Three of these carry the jaws of a centring gripper, each on two parallel links that keep it upright. From the outer pivot, the inner one lies 14.5 mm towards the gripper's axis and 5.5 mm up. At each pivot the links' ears are 16 mm apart inside and 28 mm outside, with 5.5 mm radius. Two flanged bushes go in at each pivot, with 8.04 mm noses 6 mm long and 1.35 mm flanges. Closed, the outer pivot is 30.4 mm from the gripper's axis, where the three carriers meet at 120 degrees. Jaws bolt to the inward face with two M5 low-head screws 16 mm apart and a 5 mm dowel midway, 27.3 mm above the outer pivot. That point may take 110 N radially. Dust and splashes occur, and jaws are changed often. 1,200 are needed a year.

Between the ears I have 16 mm, less two flanges and running play, so the web is 13 mm wide. Its eyes match the ears at 11 mm, leaving 1.5 mm round the 8 mm bush bores. Those thin eyes and the frequent jaw changes lead me to 7075, milled and anodised.

Above the ears the body widens to 28 mm, with 12.4 mm reliefs that clear the inner ears as they turn. Its nose is bevelled to 120 degrees and stands 0.2 mm back from each dividing plane, so three noses close round the centre without touching.

The jaw post is 13 × 7.4 × 28 mm. The thickness takes a 3.5 mm counterbore for the low screw head and leaves 3.9 mm under it. The weakest section is at the lower screw, 8 mm below the load. Counting only the 4 mm of width beside the counterbore, the stress there is 110 × 8 / (4 × 7.4² / 6) = 24 MPa.

CAD program (FreeCAD, mm):

```python
"""Carrier."""

import math
import FreeCAD as App
import Part
from FreeCAD import Vector

LEAD_IN = 0.3
BREAK = 0.3
DRIVE_R = 39
IDLER_IN, IDLER_UP = 14.5, 5.5
LINK_L = 45
LEAN = 11  # inward, with the jaws closed
KNUCKLE_R = DRIVE_R - LINK_L * math.sin(math.radians(LEAN))
EAR_W = 28
TOP_EYE_D = 11
WEB_W = 13
CARRIER_TOP, CHEEK_LOW, NOSE_LOW = 13.3, 6.5, 9.3
CARRIER_BACK, BACK_CORNER = -0.9, -0.1
NOSE_R, NOSE_GAP, NOSE_BLEND = 4.5, 0.2, 3.2
EAR_RELIEF_D = 12.4
POST_X, POST_T, POST_H = -8.3, 7.4, 28
JAW_HOLE_LOW, JAW_PITCH = 6, 8
JAW_SCREW_D, JAW_DOWEL_D, JAW_BORE_D, JAW_BORE = 5.3, 5, 9, 3.5  # two DIN 7984 M5 low-head screws and a 5 dowel
BUSH_D = 8


def polar(radius, angle, centre=(0, 0)):
    """A point in the XZ plane, by its angle about a centre."""
    a = math.radians(angle)
    return Vector(centre[0] + radius * math.cos(a), 0, centre[1] + radius * math.sin(a))


def lead_in(d, point, direction):
    return Part.makeCone(d / 2 + LEAD_IN, d / 2 - LEAD_IN, 2 * LEAD_IN, point, direction)


def extruded(face, width):
    """A face in the XZ plane, extruded to half the width each way."""
    return face.translated(Vector(0, -width / 2, 0)).extrude(Vector(0, width, 0))


INNER_PIVOT = (-IDLER_IN, IDLER_UP)
NOSE_X = NOSE_R - KNUCKLE_R
JAW_HOLES = [CARRIER_TOP + JAW_HOLE_LOW + k * JAW_PITCH for k in range(3)]


def nose_y(x):
    """The half width of the carrier's 120 degree nose."""
    return (x + KNUCKLE_R) * math.sqrt(3) - 2 * NOSE_GAP


def carrier_profile():
    """Web and post seen along the pivots, as (x, z) from the outer pivot."""
    r, (cx, cz) = TOP_EYE_D / 2, INNER_PIVOT
    back = math.degrees(math.atan2(CARRIER_TOP, CARRIER_BACK) - math.acos(r / math.hypot(CARRIER_BACK, CARRIER_TOP)))
    under = math.degrees(math.atan2(cz, cx)) + 90
    blend = (cx - r - NOSE_BLEND, NOSE_LOW - NOSE_BLEND)

    outer_eye = Part.Arc(polar(r, under), polar(r, (under - 360 + back) / 2), polar(r, back))
    top = Part.makePolygon([
        polar(r, back),
        Vector(CARRIER_BACK, 0, CARRIER_TOP),
        Vector(POST_X + POST_T / 2, 0, CARRIER_TOP),
        Vector(POST_X + POST_T / 2, 0, CARRIER_TOP + POST_H),
        Vector(POST_X - POST_T / 2, 0, CARRIER_TOP + POST_H),
        Vector(POST_X - POST_T / 2, 0, CARRIER_TOP),
        Vector(NOSE_X, 0, CARRIER_TOP),
        Vector(NOSE_X, 0, NOSE_LOW),
        polar(NOSE_BLEND, 90, blend),
    ])
    nose_blend = Part.Arc(polar(NOSE_BLEND, 90, blend), polar(NOSE_BLEND, 45, blend), polar(NOSE_BLEND, 0, blend))
    front = Part.LineSegment(polar(NOSE_BLEND, 0, blend), polar(r, 180, INNER_PIVOT))
    inner_eye = Part.Arc(polar(r, 180, INNER_PIVOT), polar(r, (180 + under) / 2, INNER_PIVOT), polar(r, under, INNER_PIVOT))
    bottom = Part.LineSegment(polar(r, under, INNER_PIVOT), polar(r, under))

    edges = [outer_eye.toShape()] + top.Edges
    edges += [curve.toShape() for curve in (nose_blend, front, inner_eye, bottom)]
    return Part.Face(Part.Wire(edges))


def carrier_cheeks():
    """What stands beside the web, clear of the links' ears."""
    points = [(NOSE_X, NOSE_LOW), (-IDLER_IN, NOSE_LOW), (-IDLER_IN, CHEEK_LOW), (TOP_EYE_D, CHEEK_LOW), (TOP_EYE_D, CARRIER_TOP), (NOSE_X, CARRIER_TOP)]
    outline = Part.makePolygon([Vector(x, 0, z) for x, z in points + points[:1]])
    cheeks = extruded(Part.Face(outline), EAR_W)
    relief = Part.makeCylinder(EAR_RELIEF_D / 2, 2 * EAR_W, Vector(INNER_PIVOT[0], -EAR_W, INNER_PIVOT[1]), Vector(0, 1, 0))
    return cheeks.cut(relief).common(extruded(carrier_profile(), EAR_W))


carrier = extruded(carrier_profile(), WEB_W).fuse(carrier_cheeks())

bevel_x = (EAR_W / 2 + 2 * NOSE_GAP) / math.sqrt(3) - KNUCKLE_R
half = [(NOSE_X, -nose_y(NOSE_X)), (bevel_x, -EAR_W / 2), (BACK_CORNER, -EAR_W / 2)]
plan = half + [(BACK_CORNER + EAR_W / 2, 0)] + [(x, -y) for x, y in reversed(half)]
outline = Part.makePolygon([Vector(x, y, -TOP_EYE_D) for x, y in plan + plan[:1]])
room = Part.Face(outline).extrude(Vector(0, 0, CARRIER_TOP + POST_H + 2 * TOP_EYE_D))
carrier = carrier.common(room).removeSplitter().Solids[0]

top_edges = [e for e in carrier.Edges if e.CenterOfMass.z > CARRIER_TOP + POST_H - 0.01]
carrier = carrier.makeChamfer(BREAK, top_edges)

tools = []
for x, z in ((0, 0), INNER_PIVOT):
    bore = Part.makeCylinder(BUSH_D / 2, WEB_W, Vector(x, -WEB_W / 2, z), Vector(0, 1, 0))
    tools.append(bore)
    for s in (-1, 1):
        tools.append(lead_in(BUSH_D, Vector(x, s * WEB_W / 2, z), Vector(0, -s, 0)))

post_face = POST_X + POST_T / 2
inward = Vector(-1, 0, 0)
for z in (JAW_HOLES[0], JAW_HOLES[2]):
    tools.append(Part.makeCylinder(JAW_SCREW_D / 2, POST_T, Vector(post_face, 0, z), inward))
    tools.append(Part.makeCylinder(JAW_BORE_D / 2, JAW_BORE, Vector(post_face, 0, z), inward))
tools.append(Part.makeCylinder(JAW_DOWEL_D / 2, POST_T, Vector(post_face, 0, JAW_HOLES[1]), inward))

for tool in tools:
    carrier = carrier.cut(tool)

result = carrier.removeSplitter()
Part.show(result)
```
